This part clamps a soft insert onto the GL45 arm of a culture flask and must turn freely on it, because the insert carries tubes that may not twist. The arm's GL45 thread is right hand, with a 4 mm pitch, starting 4 mm below its rim; the cap thread that fits it is 45.3 x 4. Taking the underside of the insert's flange as datum, the flange is 42 mm across and 2 mm thick with a 0.6 mm sealing bead below, on a 40.4 mm circle; a groove 30.2 mm in diameter runs from 2 to 2.9 mm, and a soft disc 32.6 mm across lies above it up to 3.8 mm, with tubes rising from it. A gloved hand closes it at 1.8 N m, giving about 116 N of clamp, and it may be 60 mm across at most. We need 30,000 a year, gamma sterilised and wiped with ethanol.

The ring has to pull down hard yet stay loose on the insert. I mould it in HDPE, which is tough and slides well, on an unscrewing core.

The thread runs from 6 to 20.5 mm above the mouth. Beyond it, a 42.5 mm well clears the flange by at least 0.2 mm a side; it is kept just inside the thread's crests, so the core can unscrew. The ceiling at 22.5 mm presses the flange directly over its bead.

A tongue 0.8 mm thick and 30.6 mm inside snaps into the groove with 0.2 mm of radial play. The soft disc overlaps it by 1 mm, so the ring cannot drop off. Above the tongue the opening widens to 33 mm to clear the disc.

Outside it is 54 mm across and 25.5 mm high. A torque of 1.8 N m at a 26 mm radius is 69 N of grip, so there are 38 flutes, about 1 mm deep. They open towards the top for draft and also hold the ring while the core unscrews.

The model, in CadQuery:

```python
"""Screw ring. Heights count from its mouth, z = 0; the underside of the insert's flange lies at z = 20.5."""

from math import radians, tan
import cadquery as cq

RING_D, RING_TOP_D, RING_H, RING_OPENING = 54, 52, 25.5, 33
BAND_H, BAND_STEP, PANEL_D, PANEL_DEPTH = 6, 0.5, 44, 0.2
FLUTES, FLUTE_R, FLUTE_DEPTH = 38, 1.6, 1.1
GL45_D = 45.3
THREAD_FROM = 6
THREAD_TO = 20.5
CEILING_Z, WELL_D = 22.5, 42.5  # the well is inside the thread's crests (42.58), so that the core unscrews
TONGUE_D = 30.6
TONGUE_T = 0.8
DRAFT = tan(radians(1))

band_r, body_r, top_r = RING_D / 2, RING_D / 2 - BAND_STEP, RING_TOP_D / 2
bore_r, tongue_r, tongue_z = GL45_D / 2, TONGUE_D / 2, CEILING_Z + TONGUE_T

# Band, skirt, lip with a shallow panel and a tongue, and inside the well for the insert's flange and the thread
ring = (
    cq.Workplane("XZ")
    .polyline([
        (bore_r + 0.7, 0), (band_r, 0), (band_r - BAND_H * DRAFT, BAND_H - 0.4), (body_r, BAND_H), (top_r, RING_H),
        (PANEL_D / 2 + PANEL_DEPTH, RING_H), (PANEL_D / 2, RING_H - PANEL_DEPTH), (RING_OPENING / 2 + 0.05, RING_H - PANEL_DEPTH),
        (RING_OPENING / 2, tongue_z), (tongue_r, tongue_z), (tongue_r, CEILING_Z + 0.4), (tongue_r + 0.4, CEILING_Z),
        (WELL_D / 2 - 0.05, CEILING_Z), (WELL_D / 2, THREAD_TO), (bore_r, THREAD_TO), (bore_r, THREAD_FROM),
    ])
    .close()
    .revolve(360, (0, 0, 0), (0, 1, 0))
    .faces(">Z")
    .edges(cq.selectors.RadiusNthSelector(-1))
    .fillet(1.8)
)

# Grip flutes open toward the top, for draft
flute = (
    cq.Solid.makeCone(FLUTE_R - 0.1, FLUTE_R + 0.1, RING_H - BAND_H + 1)
    .rotate(cq.Vector(0, 0, 0), cq.Vector(0, 1, 0), -1.2)
    .translate(cq.Vector(0, 0, BAND_H + 0.05))
)
flutes = (
    cq.Workplane("XY")
    .polarArray(body_r + FLUTE_R - FLUTE_DEPTH, 0, 360, FLUTES)
    .eachpoint(lambda loc: flute.moved(loc))
)

result = ring.cut(flutes)
```
